Each digit of an air-driven glove has a bellows whose wrist end must be anchored to the cloth on the back of the hand. The bellows' axis runs 14 mm above the cloth. Its neck is 9.5 mm across, with 2.3 mm free between an 11 mm bead and the first folds, which are 17 mm across. Centred 14.9 mm behind that neck, the air fitting offers a 5.6 mm square, 2.3 mm long, between two 8.4 mm collars. Bellows and fitting arrive as one tested unit and must go in from the side by hand, and come out again for service. Air pushes the unit toward the wrist with up to 13.5 N, and a snagged tube can add 30 N the same way. Yearly need: 150,000.

Everything enters from one side, so the block is an open frame, 17 x 16 mm and 24 mm high, with a 2 mm wall at each end. The front wall has a round seat for the neck behind an 8.8 mm opening. The rear wall has a 5.8 mm square seat behind two barbs 4.8 mm apart, which also stops the fitting from turning. PP gives enough at the catches to snap, and the round neck unsnaps again. The square needs slopes for that: the barbs overlap its flat sides by 0.4 mm each, and against upright backs a pull would only jam it. The backs therefore slope as gently as the fronts, 0.5 mm over a length of 1.4 mm, so that a pull spreads the barbs as the push did. The square can shift about 0.4 mm toward the opening before it meets the slopes, but still can't turn.

The load acts 14 mm above the cloth and tips the block back onto its rear edge, lifting the front. The sewing hem therefore runs forward, 7 mm under the first folds. At its middle the stitches hold about 43.5 N x 14 / 20.5 = 30 N of lift. They also hold the 43.5 N along the cloth, which makes about 53 N together. The hem thins from 1.8 to 1 mm for the needle and stays well below the folds, which hang 5.5 mm above the cloth.

It is injection moulded through the window, with two slides for the seats.

The model, in CadQuery:

```python
"""Base block. A frame that takes the square of the air fitting (the nipple) and the bellows' neck. Its hem, under the first folds, is sewn to the glove.
Origin on the bellows' axis, midway between the end walls; x toward the fingertip, z away from the cloth, which lies at z = -14."""

import cadquery as cq

RIB_DRAFT = 0.6
PLAY = 0.1  # a side, between mouldings
LEVER = 14  # bellows' axis above the cloth
NECK_D = 9.5
BLOCK_L, BLOCK_W, BLOCK_TOP, BLOCK_BAR, BLOCK_WALL = 17, 16, 10, 3, 2
BLOCK_HEM_L, BLOCK_HEM_ROOT, BLOCK_HEM_T = 7, 1.8, 1
NIPPLE_D = 5.6
NECK_CATCH = 0.35
KEY_CATCH = 0.4


def side_slot(x, d, catch, reach=BLOCK_WALL / 2 + 0.4):
    """A seat in a cross wall at x, open to -y past two catches."""
    plane = cq.Workplane("YZ", origin=(x, 0, 0))
    mouth = (
        plane.polyline([(0, d / 2 - catch), (-d / 2, d / 2 - catch), (-10, d / 2 + 0.6), (-10, -d / 2 - 0.6), (-d / 2, catch - d / 2), (0, catch - d / 2)])
        .close()
        .extrude(reach, both=True)
    )
    return plane.circle(d / 2).extrude(reach, both=True).union(mouth)


def key_slot(x, reach=BLOCK_WALL / 2 + 0.4):
    """A square seat in a cross wall at x, open to -y past two barbs. They slope on both sides, so that the square comes out again."""
    half = NIPPLE_D / 2 + PLAY
    barb_z = NIPPLE_D / 2 - KEY_CATCH
    side = [(half, half), (-half, half), (-half - 1.4, barb_z), (-half - 2, barb_z), (-half - 4, half + 0.2), (-10, half + 0.6)]
    return (
        cq.Workplane("YZ", origin=(x, 0, 0))
        .polyline(side + [(y, -z) for y, z in side[::-1]])
        .close()
        .extrude(reach, both=True)
    )


wall_x = (BLOCK_L - BLOCK_WALL) / 2
middle = (0, 0, (BLOCK_TOP - LEVER) / 2)

outline = cq.Sketch().rect(BLOCK_L, BLOCK_TOP + LEVER).vertices().fillet(1.2)
opening = cq.Sketch().rect(BLOCK_L - 2 * BLOCK_WALL, BLOCK_TOP + LEVER - 2 * BLOCK_BAR).vertices().fillet(1)

hem = (
    cq.Workplane("XZ", origin=(BLOCK_L / 2, 0, -LEVER))
    .polyline([(-BLOCK_WALL, 0), (BLOCK_HEM_L, 0), (BLOCK_HEM_L, BLOCK_HEM_T), (0, BLOCK_HEM_ROOT), (-BLOCK_WALL, BLOCK_HEM_ROOT)])
    .close()
    .extrude(BLOCK_W / 2, both=True, taper=RIB_DRAFT)
)
window = cq.Workplane("XZ", origin=middle).placeSketch(opening).extrude(BLOCK_W / 2, both=True, taper=-RIB_DRAFT)

result = (
    cq.Workplane("XZ", origin=middle)
    .placeSketch(outline)
    .extrude(BLOCK_W / 2, both=True, taper=RIB_DRAFT)
    .union(hem)
    .cut(window)
    .cut(side_slot(wall_x, NECK_D, NECK_CATCH))
    .cut(key_slot(-wall_x))
)
```
